Please design the spine of a 1.3 m wheeled robot. It joins the base to the shoulders. Heights are from the floor; the spine's axis is upright, 20 ahead of the robot's axis.

It stands on a base plate at 135 and passes a deck whose top is at 296. Pairs of angle brackets hold it sideways at both, with M6 bolts 24 and 54 above each surface. At the top, a shoulder beam is clamped to its front with M6 bolts at 846 and 878. The head's drive starts at 914.

Light equipment hangs on it with M4 screws: at the rear at 405, 423, 570, 618, 639, 761, 794 and 812; in front at 405, 423, 560 and 578; on each side a pair at 528, 16 apart. Only the outside can be reached.

A visitor's 30 N push may act at 980. Cables need the space around it, so stay within 60 x 60. We build 60 a year.

Everything bolts to flat sides, so I take a square tube: 6061-T6, 40 x 40 with a 4 mm wall. It runs from 135 to 912, 777 long, and ends 2 below the head's drive.

The push bends it by 30 x (980 - 350) = 19 N m at the upper deck bolt. Sideways, with the bolt holes taken off, the section is still about 5,000 mm³, so the stress is 4 MPa. The tube itself bends by roughly a quarter of a millimetre at the top. The tube is there for stiffness and for its faces.

The wall also has to hold threads, since nobody can reach a nut inside. An M4 thread gets nearly six turns in 4 mm, enough for light equipment.

M6 bolts that clamp across a hollow tube would squeeze it. Their holes are therefore 10.1 wide through both walls, with room for a spacer sleeve round each bolt.

The tube is sawn to length, then drilled and tapped in a jig, which keeps the heights alike from robot to robot.

The model, in CadQuery:

```python
"""Column."""

import cadquery as cq

SPEAKER_Z, FAN_Z = 497, 886
READER_Z = 604
BASE_Z = 130
BASE_T = 5
BASE_TOP = BASE_Z + BASE_T
DECK_Z = 292
DECK_T = 4
DECK_TOP = DECK_Z + DECK_T
COLUMN, COLUMN_WALL, COLUMN_Y, COLUMN_TOP, SLEEVE_D = 40, 4, 20, 912, 10
GUIDE_Z = 528
GUIDE_SCREWS = [(COLUMN_Y - 8, 0), (COLUMN_Y + 8, 0)]
ANGLE_BOLTS = (24, 54)
HUB_Z = 700
HUB_SCREWS = [(0, 61), (0, -61)]
PANEL_PLUG_Z = 594
PANEL_PLUG_SCREWS = [(0, 24), (0, -24)]
BAFFLE_SCREWS = (-74, -92)
READER_FOOT_SCREWS = (-26, -44)
BEAM_BOLTS = (846, 878)


def rods(plane, points, d, start=-20, end=20):
    """Round bosses at points of a plane, from start to end along its normal."""
    return cq.Workplane(plane).workplane(offset=start).pushPoints(points).circle(d / 2).extrude(end - start)


def around(centres, points):
    return [(x + u, y + v) for x, y in centres for u, v in points]


def column_bolts():
    return [foot + z for foot in (BASE_TOP, DECK_TOP) for z in ANGLE_BOLTS]


def column_rear_threads():
    return [*(z + v for z in (SPEAKER_Z, FAN_Z) for v in BAFFLE_SCREWS), *(z for _, z in [*around([(0, HUB_Z)], HUB_SCREWS), *around([(0, PANEL_PLUG_Z)], PANEL_PLUG_SCREWS)])]


def column_front_threads():
    return [*(SPEAKER_Z + v for v in BAFFLE_SCREWS), *(READER_Z + v for v in READER_FOOT_SCREWS)]


def column_side_threads():
    return [(y - COLUMN_Y, GUIDE_Z + z) for y, z in GUIDE_SCREWS]


column = (
    cq.Workplane("XY")
    .workplane(offset=BASE_TOP)
    .rect(COLUMN, COLUMN)
    .rect(COLUMN - 2 * COLUMN_WALL, COLUMN - 2 * COLUMN_WALL)
    .extrude(COLUMN_TOP - BASE_TOP)
    .cut(rods("YZ", [(0, z) for z in column_bolts()], SLEEVE_D + 0.1))
    .cut(rods("XZ", [(0, z) for z in BEAM_BOLTS], SLEEVE_D + 0.1))
    .cut(rods("XZ", [(0, z) for z in column_rear_threads()], 4, 0, 20))
    .cut(rods("XZ", [(0, z) for z in column_front_threads()], 4, -20, 0))
    .cut(rods("YZ", column_side_threads(), 4))
)

result = column
```
